Electronics on a flat tray give off heat that has to reach a metal hatch 20 mm below, inside a sealed pod; about 17 W should go through this one piece. Taking the hatch's centre as datum (y aft), it stands on the middle line between y -114 and 15. Cable entries with 13 mm hexagons stand beside it at x = ±18, so about 21 mm of width is free at their corners. Two 6.3 mm clinch nuts stand 1.5 mm out of the tray's underside, at x -13, y -36 and at x 13, y 14; beside them 9.85 mm is free from the middle line. An M5 cap screw with a 10 mm washer rises out of the hatch at y = -28, and another at y = 20. Tray and hatch are both fixed to the piece, and the tray lifts off for service. Sixty a year are needed.

This is a thermal block with two flat ends, so I saw it from 6061 bar and drill it; nothing else needs cutting. It is 18 mm wide, 20 mm high and 120 mm long, from y -108 to 12. That clears the hexagons' corners by 1.5 mm each side, the nearer clinch nut by 0.85 mm and the aft screw's washer by 3 mm. Across its height, 17 W cost 17 x 0.02 / (167 x 0.0021) = 1 K. The faces stay bare and are bedded in thermal paste.

An 11 mm hole right through at y -28 takes the fore screw's head and leaves 3.5 mm of wall on each side.

Three M4 threads from below and two from above hold hatch and tray. They are blind, drilled 13 mm deep. Two of them in line would meet in a 20 mm bar, so the upper ones, at y -44 and 4, are set at least 14 mm from the lower ones at -98, -60 and -10.

CAD program (CadQuery, mm):

```python
"""Heat bridge. Stands on the hatch under the tray's middle line, bedded in thermal paste. Its well takes the head of the fore M5 screw."""

import cadquery as cq

TAP_DRILL = {4: 3.3, 5: 4.2}
STANDOFF = 20
BRIDGE_W, BRIDGE_YS, BRIDGE_FEET, BRIDGE_TOPS, BRIDGE_WELL = 18, (-108, 12), [(0, -98), (0, -60), (0, -10)], [(0, -44), (0, 4)], 11
SPINE_SCREWS = [(0, -28), (0, 20)]
BAR_TAP, BAR_DRILL = 10, 13  # depths of thread and drill; the holes are blind
UP = 1
DOWN = -1


def blind_threads(d, places, z, way):
    mouths = cq.Workplane("XY", origin=(0, 0, z)).pushPoints(places)
    thread = mouths.circle(d / 2).extrude(way * BAR_TAP)
    drill = (
        cq.Workplane("XY", origin=(0, 0, z))
        .pushPoints(places)
        .circle(TAP_DRILL[d] / 2)
        .extrude(way * BAR_DRILL)
    )
    return thread.union(drill)


bridge = (
    cq.Workplane("XY", origin=(0, BRIDGE_YS[0], 0))
    .box(BRIDGE_W, BRIDGE_YS[1] - BRIDGE_YS[0], STANDOFF, centered=(True, False, False))
    .cut(blind_threads(4, BRIDGE_FEET, 0, UP))
    .cut(blind_threads(4, BRIDGE_TOPS, STANDOFF, DOWN))
    .cut(cq.Workplane("XY").center(*SPINE_SCREWS[0]).circle(BRIDGE_WELL / 2).extrude(STANDOFF))
)

result = bridge
```
